This part carries an ankle trainer on the floor. A calf frame and a foot tray turn on it about one axis. Datum: that axis, x to the rear, z up, y from the middle.
- Axis 129 mm above the floor, on bought pads 1.5 high.
- Calf frame 134.5 wide, with a 1 mm bush flange on each side. It tilts back 97.5 degrees, so the rear stays open.
- The tray's toe sweeps down to z -120.5 at full stroke, with the calf frame tilted back 33 degrees for sitting. Upright, the controller turns it back at 5 degrees down, z -97.7.
- Each side: a pivot spigot 9.95 across and 2.7 long, clamped by an M8 screw from outside.
- Each side: a lock body, M10 x 0.75, at x -2.4, z -22.9, on a 16 mm shim. It carries 760 N.
- Far side only: magnets 5 x 3 at (14.7, 22.6) and (26.8, -3.5), flush inside.
- Support from at least 170 ahead of the axis to 85 behind.
- 2,000 a year.

The stand has to hold two pivots in line, keep clear of everything that swings between them, and reach far along the floor. One sheet folded to a U does that without a joint. I use 3 mm S235, laser-cut, folded and powder coated. The pivot and lock holes are masked, with 16 mm round them on both faces, and so are the magnet seats: a coat of 0.06 would close the pivot hole to 9.88, too small for the spigot, and the sleeve and its screw must clamp bare steel.

The sheet must be thicker than the 2.7 mm spigot, or the screw would clamp the sleeve and not the stand. 3 mm also gives the lock four turns of thread, and 760 N bears on it at 25 MPa. The sides stand 137 apart, which leaves 1.25 beside the calf frame for a flange and play.

The floor runs from x -191 to 94.5, and its top lies at z -124.5, 4 below the toe at full stroke when sitting. Upright it doesn't clear the full stroke: the toe would meet it at 13 degrees down, and only the controller turns it back before that. Windows take weight out of sides and floor. The arch under the pivot stops at z -33, 5 below the lock's thread and clear of its shim. Only the far side grows a lobe behind the pivot, because only that side carries magnets. Their seats are 5.1 holes right through.

CAD program (CadQuery, mm):

```python
"""Stand."""

import math
import cadquery as cq

AXIS_Z = 129  # ankle axis above the floor
PLATE, PLATE_R = 3, 3  # every folded piece; inside bend radius
CLEAR_W = 120  # between the tray's cheeks
GAP = 1.25  # between the nested plates: a bush's flange and play
TRAY_HALF = CLEAR_W / 2 + PLATE
CALF_IN = TRAY_HALF + GAP
CALF_HALF = CALF_IN + PLATE
STAND_IN = CALF_HALF + GAP
STAND_HALF = STAND_IN + PLATE
SPIGOT_D = 10
LOCK_R, LOCK_ANGLE = 23, 264  # the lock's place about the axis
SITTING = 33  # the leg's weight still falls on the stand, and the toe clears it over the whole stroke
LYING = 97.5  # the calf frame's housing rests on its own feet, within the lock pins' play
LOCK_THREAD = 10
PAD_H = 1.5
FLOOR_Z = PAD_H - AXIS_Z
STAND_FRONT, STAND_REAR, STAND_HEAD_R = -191, 94.5, 22
STAND_WAIST = 30
STAND_SHOULDER = [(STAND_WAIST, -3, 1.5), (15, 5.5)]
STAND_ARCH = [(-62.5, -81, 2), (-45, -109.5, 2), (-16, -103.5, 150), (12, -105.5, 2), (24, -82, 2), (3.5, -33, 5), (-17, -33, 5)]
STAND_TOE_WINDOW = [(-174, -109, 4), (-174, -117.5, 3.5), (-147.5, -117.5, 2.5), (-154.5, -105.5, 2.5)]
STAND_HEEL_WINDOW = [(25, -117.5, 5), (60.5, -117.5, 5), (60, -101.5, 6), (38.5, -93, 5)]
VENT_FOOT, VENT_PITCH, VENT_W, VENT_ANGLE, VENT_LENGTHS = (-125.5, -114.5), 26.5, 6.5, 122, (13.5, 22, 33.5)
FLOOR_WINDOW_X, FLOOR_WINDOW = -38, (76, 68, 25)  # length, width, corner
STAND_LOBE = [(0, 0), (STAND_WAIST, -24), (34, 2, 30), (22, 31, 8), (-6, 21)]  # on the far side only: it carries the posture magnets
MAGNET_D = 5
MAGNET_SEAT = 5.1
POINTER_Z, POINTER = 24, (12, 6)  # a slot in each side of the calf frame, over the stand's round head, marks the posture
SENSOR_Z = POINTER_Z + (POINTER[0] - POINTER[1]) / 2  # the calf frame's posture sensor sits in the upper end of its far slot, and reads the magnets


def polar(radius, angle, about=(0, 0)):
    return about[0] + radius * math.cos(math.radians(angle)), about[1] + radius * math.sin(math.radians(angle))


def heading(a, b):
    return math.degrees(math.atan2(b[1] - a[1], b[0] - a[0]))


def bends(corners):
    """For each corner: where its arc starts, its middle, where it ends, and the radius."""
    out = []
    for k, corner in enumerate(corners):
        at, radius = corner[:2], corner[2] if len(corner) > 2 else 0
        if not radius:
            out.append((at, at, at, 0))
            continue
        coming, going = heading(corners[k - 1], at), heading(at, corners[(k + 1) % len(corners)])
        turn = (going - coming + 180) % 360 - 180
        half = math.radians(abs(turn) / 2)
        middle = polar(radius / math.cos(half) - radius, coming + turn / 2 + math.copysign(90, turn), at)
        out.append((polar(-radius * math.tan(half), coming, at), middle, polar(radius * math.tan(half), going, at), radius))
    return out


def outline(workplane, corners):
    """The wire through a closed list of corners."""
    arcs = bends(corners)
    at = arcs[0][0]
    wire = workplane.moveTo(*at)
    for start, middle, end, radius in arcs:
        if math.dist(at, start) > 1e-6:
            wire = wire.lineTo(*start)
        if radius:
            wire = wire.threePointArc(middle, end)
        at = end
    return wire.close()


LOCK_AT = polar(LOCK_R, LOCK_ANGLE)
POSTURE_MAGNETS = [polar(SENSOR_Z, 90 - posture) for posture in (SITTING, LYING)]  # toward the sensor the first shows its north pole, the second its south pole


def stand_side():
    """The side view, as a block wider than the stand."""
    width = 2 * (STAND_HALF + 1)
    plane = cq.Workplane("XZ", origin=(0, width / 2, 0))
    side = outline(plane, [(STAND_FRONT, FLOOR_Z), (STAND_REAR, FLOOR_Z), (STAND_REAR, -94.5, 6), (52.5, -79.5, 16), (STAND_WAIST, -24, 50), *STAND_SHOULDER,
                           (-15, 13.5), (-29.5, 13.5, 4), (-33, -8, 20), (-85, -80, 180), (-178, -93, 12), (STAND_FRONT, -114.5, 4)]).extrude(width)
    side = side.union(plane.circle(STAND_HEAD_R).extrude(width))
    for window in (STAND_ARCH, STAND_TOE_WINDOW, STAND_HEEL_WINDOW):
        side = side.cut(outline(plane, window).extrude(width))
    for k, length in enumerate(VENT_LENGTHS):
        middle = polar(length / 2, VENT_ANGLE, (VENT_FOOT[0] + k * VENT_PITCH, VENT_FOOT[1]))
        side = side.cut(plane.pushPoints([middle]).slot2D(length + VENT_W, VENT_W, VENT_ANGLE).extrude(width))
    return side


def floor_window():
    length, width, corner = FLOOR_WINDOW
    return (
        cq.Workplane("XY", origin=(FLOOR_WINDOW_X, 0, FLOOR_Z))
        .box(length, width, 2 * (PLATE + 1))
        .edges("|Z")
        .fillet(corner)
    )


def trough(half, floor, radius):
    """A long block with its two lower edges rounded."""
    return (
        cq.Workplane("XY", origin=(STAND_FRONT - 1, 0, floor))
        .box(STAND_REAR - STAND_FRONT + 2, 2 * half, SENSOR_Z + MAGNET_D - floor, centered=(False, True, False))
        .edges("|X")
        .edges("<Z")
        .fillet(radius)
    )


far_side = cq.Workplane("XZ", origin=(0, STAND_HALF, 0))

stand = trough(STAND_HALF, FLOOR_Z, PLATE_R + PLATE).cut(trough(STAND_IN, FLOOR_Z + PLATE, PLATE_R))
stand = stand.intersect(stand_side())
stand = stand.union(outline(far_side, STAND_LOBE).extrude(PLATE))
stand = stand.cut(floor_window())
stand = stand.cut(far_side.circle(SPIGOT_D / 2).extrude(2 * STAND_HALF))
stand = stand.cut(far_side.pushPoints([LOCK_AT]).circle(LOCK_THREAD / 2).extrude(2 * STAND_HALF))
stand = stand.cut(far_side.pushPoints(POSTURE_MAGNETS).circle(MAGNET_SEAT / 2).extrude(PLATE + 1))

result = stand
```
